- Lever by which a tie rod turns a robot's front wheel. Each robot needs a left and a right one.
- Datum: the kingpin's axis, at wheel-axis height.
- The tie rod's ball is 15 mm outboard, 90 mm ahead and 25 mm up. It is 14 mm wide and sits on a 2 mm washer, held by a 10 mm bolt from above.
- The knuckle's flat front face is 25 mm ahead, 36 mm wide and 64 mm high.
- The wheel rim starts 28.5 mm outboard and leaves a radius of 123 mm free round the wheel's axis. The brake caliper's bracket starts 18 mm outboard and reaches 32 mm ahead of that axis.
- Peak load at the ball, with one wheel against a kerb: 3.0 kN sideways and 0.8 kN fore and aft.
- Wet and gritty. 400 a year.

From the ball to the knuckle's face is 65 mm, so the root sees 3.0 x 65 = 195 N m in the plane of the arm. A flat plate set on edge to that load is enough. With 10 mm of thickness and a root about 32 mm wide, the bending stress is 115 MPa.

The ball sits 14 mm above the plate's middle and twists it as well, which adds about 50 MPa of shear. Together they amount to about 145 MPa. The 0.8 kN fore and aft bends the plate the flat way and adds about 20 MPa at the root's corners, but the twist leaves no shear there, so 145 MPa covers them too. S355 keeps a factor of more than two above that, where S235 would leave 1.6.

The blank is laser-cut. It tapers from the root to an eye of 13 mm radius, which stays just inboard of the rim. Being flat, it serves the other side when turned over. The 10 mm hole is reamed after welding, so that the bolt fits closely and the toe setting stays put.

CAD program (build123d, mm):

```python
"""Steering arm. For the left wheel, the kingpin's axis on x = y = 0, outboard toward +x, ahead toward -y.
The plate's underside is on z = 0, which lies 6 above the wheel's axis. The right one is the same, turned over."""

import math
from build123d import *

AXLE_Y = 425
KINGPIN_X = 255
KNUCKLE = (36, 50, 64)
ARM_X, ARM_Y, ARM_T = 270, -515, 10
X, Y, Z = Vector(1, 0, 0), Vector(0, 1, 0), Vector(0, 0, 1)


def polar(radius, angle):
    return radius * math.cos(math.radians(angle)), radius * math.sin(math.radians(angle))


def hull(*circles):
    """The face that a belt round these (x, y, radius) circles, taken counter-clockwise, encloses."""
    ways = [math.degrees(math.atan2(b[1] - a[1], b[0] - a[0]) - math.acos((a[2] - b[2]) / math.hypot(b[0] - a[0], b[1] - a[1])))
            for a, b in zip(circles, circles[1:] + circles[:1])]
    on = lambda c, angle: Vector(c[0], c[1]) + Vector(polar(c[2], angle))
    edges = []
    for k, circle in enumerate(circles):
        edges.append(Edge.make_three_point_arc(on(circle, ways[k - 1]), on(circle, ways[k - 1] + (ways[k] - ways[k - 1]) % 360 / 2), on(circle, ways[k])))
        edges.append(Edge.make_line(on(circle, ways[k]), on(circles[(k + 1) % len(circles)], ways[k])))
    return Face(Wire(edges))


eye, root = (ARM_X - KINGPIN_X, ARM_Y + AXLE_Y), -KNUCKLE[1] / 2
with BuildPart() as part:
    with BuildSketch():
        add(hull((*eye, 13), (KNUCKLE[0] / 2 - 5, root + 2, 2), (3 - KNUCKLE[0] / 2, root + 2, 2)))
        split(bisect_by=Plane((0, root, 0), X, -Y))
        with Locations(eye):
            Circle(10 / 2, mode=Mode.SUBTRACT)
    extrude(amount=ARM_T, dir=Z)

result = part.part
```
